- Open-topped case for a toy aircraft's battery, which a child slides in and out with one hand. Datum: aircraft's ball centre, z up, tail to +y.
- Bay: 32.9 mm wide and z = -23.25 to -41.15 at y = 0, each face opening 0.6° toward the mouth at y = 35.1. Its side walls lean in by 1° downward, which leaves 32.2 mm at the floor.
- A rib on the bay's right wall reaches in to x = -13.6, z = -29 to -30.55.
- The bay's floor, 0.85 thick, has a window 15 mm wide that ends at y = 31.8.
- Cell pack: 25 × 40 × 13 mm, up to 1 mm over in width and length, 23 g, centre (1.6, 3.5), underside z = -39.3.
- Connector: 8 mm wide between its rims, through the front wall at y = -27, underside z = -32.
- A lid closes the top at z = -24.4.
- Knock: 15 N. Keep probing fingers off the cells.
- 100,000 a year.

The case needs a living latch and must survive falls, so it is an impact grade of PP, injection moulded with 0.9 mm walls. It keeps 0.2 mm clear of the bay, and its chamfered nose finds the mouth. A rebate clears the bay's rib by 0.5 mm, and works only the right way up. Two ears land on the mouth and set the depth.

The cells lie on two rails and a cross rib. End stops stand 0.75 mm off the pack, with sloped tops for an oversize one.

The latch is a floor tongue 13.4 mm wide and 1.7 thick, thinned from below to 0.8 over the 3 mm next to its root. Its ramped barb hooks 0.7 mm into the window's rear edge. The tongue runs out behind the bay under a fixed tab, and a pinch, estimated at 3 N and still to be tested, frees it. The tab also stops the tongue from being overbent, and a tongue 1.7 thick throughout would be stopped too soon. Reckoned from a stiff root, with E = 1200 MPa, 3 N would lift its barb 3 × 9² × (3 × 25.5 - 9) / (6 × 1200 × 5.49) = 0.4 mm, and its end would meet the tab, 4 mm up, when the barb had risen 0.6; it needs 0.7, or 0.9 with the case lying on the bay's floor. Thinned, the tongue rises 0.85 mm at the barb and 3.39 at its end for each newton on the farthest ridge. It meets the tab at 4 / 3.39 = 1.18 N, with the barb 1.18 × 0.85 = 1.0 mm up and the root at 1.18 × 25.5 / 1.43 = 21 MPa, a strain of 1.8%. A bulkhead shields the cells from the gap. One slide forms the space between tab and latch.

The part in FreeCAD (millimetres):

```python
"""Battery tray."""

import math
import FreeCAD as App
import Part
from FreeCAD import Vector

DRAFT = 1
LEAN = math.tan(math.radians(DRAFT))
SHUT_OFF = 3  # the lean of edges along which a mould's halves shut on each other
LEAD_IN = 0.3
SPLIT_Z = -22
TAIL_Y = 35.2
FRAME_WALL, PLAY = 0.85, 0.1
BAY_FRONT_Y, BAY_REAR_Y, BAY_W, BAY_TOP_Z, BAY_FLOOR_Z = -32.7, TAIL_Y - PLAY, 34.6, -22.4, -42
BAY_TAPER = math.tan(math.radians(0.6))  # the bay widens toward the tail
KEY_X = -13.6
KEY_Z = -29
KEY_PLAY = 0.5
CASE_WALL, CASE_PLAY, CASE_FRONT_Y, CASE_REAR_Y, NOSE_LEAD, LID_T = 0.9, 0.2, -27.2, 38.4, 1.5, 0.9
CASE_INSET = FRAME_WALL + CASE_PLAY
LID_Z = BAY_TOP_Z - CASE_INSET - LID_T - 0.02
EAR_W, EAR_T, EAR_Z = 2, 2, -36  # the stops that land on the bay's mouth
PACK_W = 25
PACK_L = 40
PACK_Y = 3.5
PACK_Z = -39.3
PACK_PLAY, RAIL_X, GUIDE_H, GUIDE_LEAD = 0.75, 8.6, 6, 1  # the pocket takes a pack that is 1 mm over in width and length
LATCH_W, LATCH_SLIT, LATCH_ROOT_Y, LATCH_Y, LATCH_RAMP, LATCH_HOLD = 13.4, 0.8, 22.5, 31.5, 6, 0.7
LATCH_T = 1.7
LATCH_ROOT_L = 3
HINGE_T, HINGE_ROUND = 0.8, 0.3  # the latch is thinned next to its root, so that the barb comes free before the tab stops the tongue
GRIP_W, GRIP_END_Y, GRIP_GAP, GRIP_T, GRIP_RIDGES, GRIP_RIDGE_H = 19.4, 50, 4, 1.1, (42, 45, 48), 0.6  # thumb and finger pinch latch and tab together, which lifts the barb, and pull
BULKHEAD_Y, BULKHEAD_GAP = PACK_Y + PACK_L / 2 + PACK_PLAY + GUIDE_LEAD, 1  # it bridges the latch, and keeps what is poked in under the tab off the cells
CONTACT_Z = -29
RECEPTACLE_W = 8
RECEPTACLE_H = 6


def outline(points):
    """A closed outline through these points."""
    points = [Vector(*point) for point in points]
    return Part.makePolygon(points + points[:1])


def prism(profile, half):
    """A prism along x with this side view, reaching that far to each side."""
    return Part.Face(outline([(-half, y, z) for y, z in profile])).extrude(Vector(2 * half, 0, 0))


def block(x0, x1, y0, y1, z0, z1, draft=DRAFT):
    """A block or pocket from z0 to z1, of these sizes at z0 and narrowing toward z1."""
    x0, x1 = sorted((x0, x1))
    step = abs(z1 - z0) * math.tan(math.radians(draft))
    return Part.makeLoft([
        outline([(x0, y0, z0), (x1, y0, z0), (x1, y1, z0), (x0, y1, z0)]),
        outline([(x0 + step, y0 + step, z1), (x1 - step, y0 + step, z1), (x1 - step, y1 - step, z1), (x0 + step, y1 - step, z1)]),
    ], True, True)


def across(y, x0, x1, z0, z1):
    """An outline across y."""
    return outline([(x0, y, z0), (x1, y, z0), (x1, y, z1), (x0, y, z1)])


def web(profile, width, z0, z1, draft=DRAFT):
    """A rib along x with this side view, that wide at z0 and narrowing toward z1."""
    xs = [x for x, _ in profile]
    solid = Part.Face(outline([(x, -width, z) for x, z in profile])).extrude(Vector(0, 2 * width, 0))
    return solid.common(block(min(xs) - 1, max(xs) + 1, -width / 2, width / 2, z0, z1, draft))


def bay(inset, front, rear):
    """The battery bay's outside, less inset all round, between two stations."""
    half = lambda y: BAY_W / 2 + y * BAY_TAPER - inset
    top, low = lambda y: BAY_TOP_Z + y * BAY_TAPER - inset, lambda y: BAY_FLOOR_Z - y * BAY_TAPER + inset

    def section(z, step):
        y0, y1, side = front + step, rear - step, step * math.hypot(1, BAY_TAPER)
        x0, x1 = half(y0) - side, half(y1) - side
        return outline([(x0, y0, z), (-x0, y0, z), (-x1, y1, z), (x1, y1, z)])

    solid = Part.makeLoft([section(SPLIT_Z, 0), section(2 * SPLIT_Z, -SPLIT_Z * LEAN)], True, True)
    profile = [(y, z(y)) for y, z in ((front - 1, low), (rear + 1, low), (rear + 1, top), (front - 1, top))]
    return solid.common(prism(profile, BAY_W)).Solids[0]


def rebate(wall):
    """What the case gives up to pass the bay's key. Inside, its edge is chamfered to lead the pack in."""
    def section(y):
        x, top, low = KEY_X + KEY_PLAY + wall - y * BAY_TAPER, KEY_Z + KEY_PLAY + wall - y * BAY_TAPER, BAY_FLOOR_Z - 1
        edge = [(x, top - 2 * wall / 3), (x - 2 * wall / 3, top)] if wall else [(x, top)]
        return outline([(u, y, z) for u, z in ((-BAY_W, low), (x + (top - low) * LEAN, low), *edge, (-BAY_W, top))])

    return Part.makeLoft([section(BAY_FRONT_Y), section(GRIP_END_Y)], True, True)


def case(wall=0):
    """The battery case's outside, or with wall its room: chamfered at the nose, and rebated for the bay's key."""
    solid = bay(CASE_INSET + wall, CASE_FRONT_Y + wall, CASE_REAR_Y - wall)
    front = min(solid.Faces, key=lambda f: f.CenterOfMass.y)
    nose = sorted(front.Edges, key=lambda e: e.CenterOfMass.z)
    solid = solid.makeChamfer(NOSE_LEAD - 0.6 * wall, nose[:-1] if wall else nose)
    return solid.cut(rebate(wall))


def case_floor(y):
    return BAY_FLOOR_Z - y * BAY_TAPER + CASE_INSET


def grip_top():
    return case_floor(GRIP_END_Y) + LATCH_T + GRIP_GAP + GRIP_T


def ridge(y, z, way):
    """The side view of a ridge for a fingertip, standing on z."""
    return [(y - GRIP_RIDGE_H, z), (y - GRIP_RIDGE_H / 2, z + way * GRIP_RIDGE_H), (y + GRIP_RIDGE_H / 2, z + way * GRIP_RIDGE_H), (y + GRIP_RIDGE_H, z)]


def grip_tab():
    """The thumb's tab on the tail, with a gusset on each side. It also stops the latch before a finger can overbend it."""
    top, root = grip_top(), CASE_REAR_Y - CASE_WALL
    ridges = [point for y in GRIP_RIDGES[::-1] for point in ridge(y, top, 1)[::-1]]
    tab = prism([(root, case_floor(root)), (CASE_REAR_Y, case_floor(CASE_REAR_Y)), (GRIP_END_Y, top - GRIP_T), (GRIP_END_Y, top), *ridges,
                 (CASE_REAR_Y + 0.2, top), (CASE_REAR_Y, SPLIT_Z), (root, SPLIT_Z)], GRIP_W)
    return tab.common(block(-GRIP_W / 2, GRIP_W / 2, 0, 2 * GRIP_END_Y, SPLIT_Z, BAY_FLOOR_Z, SHUT_OFF))


def latch_way(above, end):
    """The latch's way out under the bulkhead, the tail wall and the tab, from that height above the case's underside."""
    start = BULKHEAD_Y - LEAD_IN

    def section(y):
        half = LATCH_W / 2 + LATCH_SLIT + (y - start) * BAY_TAPER
        top = case_floor(y) + LATCH_T + BULKHEAD_GAP if y == start else grip_top() - GRIP_T + (y - GRIP_END_Y) * BAY_TAPER
        return across(y, -half, half, case_floor(y) + above, top)

    return Part.makeLoft([section(y) for y in (start, CASE_REAR_Y - 2, end)], True, True)


def latch():
    """A tongue in the floor, rooted in a bar between the rails, with a ramped barb. It runs out behind the bay, where a finger lifts it."""
    under, over = lambda y: (y, case_floor(y)), lambda y: (y, case_floor(y) + LATCH_T)
    tip, start = case_floor(LATCH_Y) - CASE_PLAY - LATCH_HOLD, LATCH_ROOT_Y - LATCH_ROOT_L
    ridges = [point for y in GRIP_RIDGES for point in ridge(*under(y), -1)]
    tongue = prism([under(start), under(LATCH_Y - LATCH_RAMP), (LATCH_Y - 1.5, tip), (LATCH_Y, tip), under(LATCH_Y), *ridges,
                    under(GRIP_END_Y), over(GRIP_END_Y), over(start)], RAIL_X)
    for x in (-LATCH_W / 2 - BAY_W, LATCH_W / 2):
        tongue = tongue.cut(Part.makeBox(BAY_W, 2 * GRIP_END_Y, PACK_Z - BAY_FLOOR_Z + 1, Vector(x, LATCH_ROOT_Y + LATCH_SLIT, BAY_FLOOR_Z - 1)))
    return tongue


def latch_groove():
    """The groove that thins the latch from below, between its root and the barb's ramp."""
    start, end, deep = LATCH_ROOT_Y, LATCH_Y - LATCH_RAMP, LATCH_T - HINGE_T
    groove = prism([(start, BAY_FLOOR_Z - 1), (end, BAY_FLOOR_Z - 1), (end, case_floor(end) + deep), (start, case_floor(start) + deep)], LATCH_W / 2 + PLAY)
    return groove.makeFillet(HINGE_ROUND, [e for e in groove.Edges if e.BoundBox.XLength > LATCH_W and e.CenterOfMass.z > BAY_FLOOR_Z])


def pack_stop():
    """A rib that stands PACK_PLAY off the pack's end at x = 0, and slopes away above to lead the pack in."""
    top, thick, reach = PACK_Z + GUIDE_H, CASE_WALL + 0.3, PACK_PLAY + 2 * GUIDE_LEAD
    return web([(PACK_PLAY - 0.1, BAY_FLOOR_Z), (reach + 0.15, BAY_FLOOR_Z), (reach, top), (PACK_PLAY + GUIDE_LEAD, top), (PACK_PLAY, top - 3 * GUIDE_LEAD)], thick, BAY_FLOOR_Z, top + 1)


def receptacle_notch():
    half = RECEPTACLE_W / 2 + PLAY / 2
    return block(-half, half, CASE_FRONT_Y - 1, CASE_FRONT_Y + 2, CONTACT_Z - RECEPTACLE_H / 2, SPLIT_Z, -SHUT_OFF)


def latch_slit(x):
    """The slit beside the latch, round at its root."""
    r = LATCH_SLIT / 2
    y = LATCH_ROOT_Y + r
    left, right = Vector(x - r, y, PACK_Z), Vector(x + r, y, PACK_Z)
    end = Part.Arc(left, Vector(x, LATCH_ROOT_Y, PACK_Z), right).toShape()
    sides = Part.makePolygon([right, Vector(x + r, CASE_REAR_Y, PACK_Z), Vector(x - r, CASE_REAR_Y, PACK_Z), left])
    return Part.Face(Part.Wire([end] + sides.Edges)).extrude(Vector(0, 0, BAY_FLOOR_Z - PACK_Z))


rib = CASE_WALL / 2
# two rails and a cross rib that the cells lie on, with a stop at each end; the walls hold them sideways
ribs = block(-BAY_W / 2, BAY_W / 2, PACK_Y - rib, PACK_Y + rib, BAY_FLOOR_Z, PACK_Z)
for x in (-RAIL_X, RAIL_X):
    ribs = ribs.fuse(block(x - rib, x + rib, PACK_Y - PACK_L / 2 - 2, PACK_Y + PACK_L / 2 + 2, BAY_FLOOR_Z, PACK_Z))
    for side in (-1, 1):
        stop = pack_stop()
        stop.Placement = App.Placement(Vector(x, PACK_Y + side * PACK_L / 2, 0), App.Rotation(Vector(0, 0, 1), side * 90))
        ribs = ribs.fuse(stop)
ribs = ribs.fuse(block(-RAIL_X, RAIL_X, BULKHEAD_Y, BULKHEAD_Y + CASE_WALL, PACK_Z + GUIDE_H + GUIDE_LEAD, BAY_FLOOR_Z, -DRAFT / 2))
ribs = ribs.removeSplitter().common(case(CASE_WALL / 2))

tray = case()
for side in (-1, 1):  # the ears behind the bay
    tray = tray.fuse(block(side * PACK_W / 2, side * (BAY_W / 2 + EAR_W), BAY_REAR_Y, BAY_REAR_Y + EAR_T, SPLIT_Z, EAR_Z))
tray = tray.fuse(grip_tab()).removeSplitter()
tray = tray.cut(case(CASE_WALL))
# the lid's room, which rises toward the tail
far = 2 * GRIP_END_Y
tray = tray.cut(prism([(-far, LID_Z - far * BAY_TAPER), (far, LID_Z + far * BAY_TAPER), (far, 0), (-far, 0)], BAY_W))
tray = tray.fuse(ribs).removeSplitter()
tray = tray.cut(receptacle_notch())
tray = tray.cut(latch_way(-1, GRIP_END_Y + 1))
tray = tray.fuse(latch()).removeSplitter()
for side in (-1, 1):
    tray = tray.cut(latch_slit(side * (LATCH_W + LATCH_SLIT) / 2))
tray = tray.cut(latch_groove())

result = tray.removeSplitter()
Part.show(result)
```
